- Needed: 120,000 a year, for the meter terminals of an indoor current transformer.
- Job: keeps fingers off two clamping screws, opens by fingertip, stays attached, and can be sealed with a 1.5 mm wire.
- Datum: the hinge axis; "out" is towards the case's end.
- Hinge: a hole 2 x 2.2 mm in each end wall, 2.7 deep. The end walls are 29.6 mm apart.
- Shut position: rests on a ledge 1.3 mm above the axis, 12.2 to 13.5 mm out.
- Catch seats: one in each end wall, 0.6 mm deep, 14.9 mm out, upper edge 2 mm below the axis.
- Case: top 2.4 mm above the axis, end 18.5 mm out, a fixed bridge 4.7 mm inward.
- Screws: 8 mm heads centred 7.1 mm out, driven from above.
- Any plastic must be V-0.

The catches settle the material. Each is a finger 0.75 mm thick whose nib must bend in by 0.4 mm, 3.6 mm from its root. The strain is 1.5 x 0.75 x 0.4 / 3.6² = 3.5 %, which unfilled PA6 takes and a glass-filled grade would not. Ordinary PA6 usually reaches only V-2, so the cover needs an unfilled grade made flame-retardant to V-0.

The cover is one moulding, 29.2 mm long, so it has 0.2 mm of play at each end. Pivots of 1.8 mm diameter and 1.5 mm length grow from two ears, with a chamfer that helps them into their holes. The plate is 1.3 mm thick and reaches 18.1 mm out, where a lip turns down for the fingertip. The nibs slope both ways, 45 degrees for closing and 50 for opening, so a plain push or pull works them.

The tail behind the hinge is only 3.5 mm long, to turn in front of the bridge. Two eyes of 2.9 x 3.3 mm let the sealing wire through.

The model, in build123d:

```python
"""Terminal cover."""

from math import radians, tan
from build123d import *

COVER_W, COVER_TAIL, COVER_TIP, COVER_TOP, COVER_T = 29.2, 3.5, 18.1, 2.6, 1.3
TAIL_R, COVER_EDGE_R, LIP_T, LIP_DROP, LIP_SLANT = 0.8, 0.4, 1.5, 2.1, 0.9
EYE_Y, EYE = 11.7, (2.9, 3.3)
PIN_D = 1.8
PIN_L = 1.5
PIN_LEAD = 0.3
EAR_R = 1.3
EAR_T = 1.2
CATCH_X, CATCH_W, CATCH_T, CATCH_END = 14.9, 2.2, 0.75, -2.9  # catch
NIB_Z, NIB, NIB_ANGLE = -2.3, 0.6, 50  # it reaches 0.4 into its seat
COVER_UNDER = COVER_TOP - COVER_T
UP = Align.CENTER, Align.CENTER, Align.MIN


def lean(length, angle):
    return length * tan(radians(angle))


side = COVER_W / 2
with BuildPart() as cover:
    with BuildSketch(Plane.XZ) as profile:  # plate and turned-down lip
        Polygon((-COVER_TAIL, COVER_UNDER), (COVER_TIP - LIP_T, COVER_UNDER), (COVER_TIP - LIP_T, -LIP_DROP), (COVER_TIP - LIP_SLANT, -LIP_DROP),
                (COVER_TIP, 0), (COVER_TIP, COVER_TOP), (-COVER_TAIL, COVER_TOP), align=None)
        fillet(profile.vertices().group_by(Axis.Y)[-1].sort_by(Axis.X)[-1], COVER_T)
    extrude(amount=side, both=True)
    fillet(cover.edges().filter_by(Axis.Z).group_by(Axis.X)[0], TAIL_R)
    fillet(cover.faces().sort_by(Axis.Z)[-1].edges().sort_by(Axis.X)[0], COVER_EDGE_R)
    with BuildSketch(Plane.XZ.offset(side)):  # ear
        Circle(EAR_R)
        Polygon((-EAR_R, 0), (EAR_R, 0), (2 * EAR_R, COVER_UNDER), (-EAR_R, COVER_UNDER), align=None)
    extrude(amount=-EAR_T)
    with BuildSketch(Plane.XZ.offset(side)):  # pivot
        Circle(PIN_D / 2)
    extrude(amount=PIN_L)
    chamfer(cover.edges().group_by(Axis.Y)[0], PIN_LEAD)
    with BuildSketch(Plane.YZ.offset(CATCH_X)):  # springy catch; its nib has a ramp both ways
        Polygon((-side, COVER_UNDER), (-side, NIB_Z + lean(NIB, 90 - NIB_ANGLE)), (-side - NIB, NIB_Z), (-side, CATCH_END),
                (CATCH_T - side, CATCH_END), (CATCH_T - side, COVER_UNDER), align=None)
    extrude(amount=CATCH_W / 2, both=True)
    mirror(about=Plane.XZ)
    with Locations((0, 0, COVER_UNDER)), GridLocations(0, 2 * EYE_Y, 1, 2):  # eyes for the sealing wire
        Box(*EYE, COVER_T, align=UP, mode=Mode.SUBTRACT)

result = cover.part
```
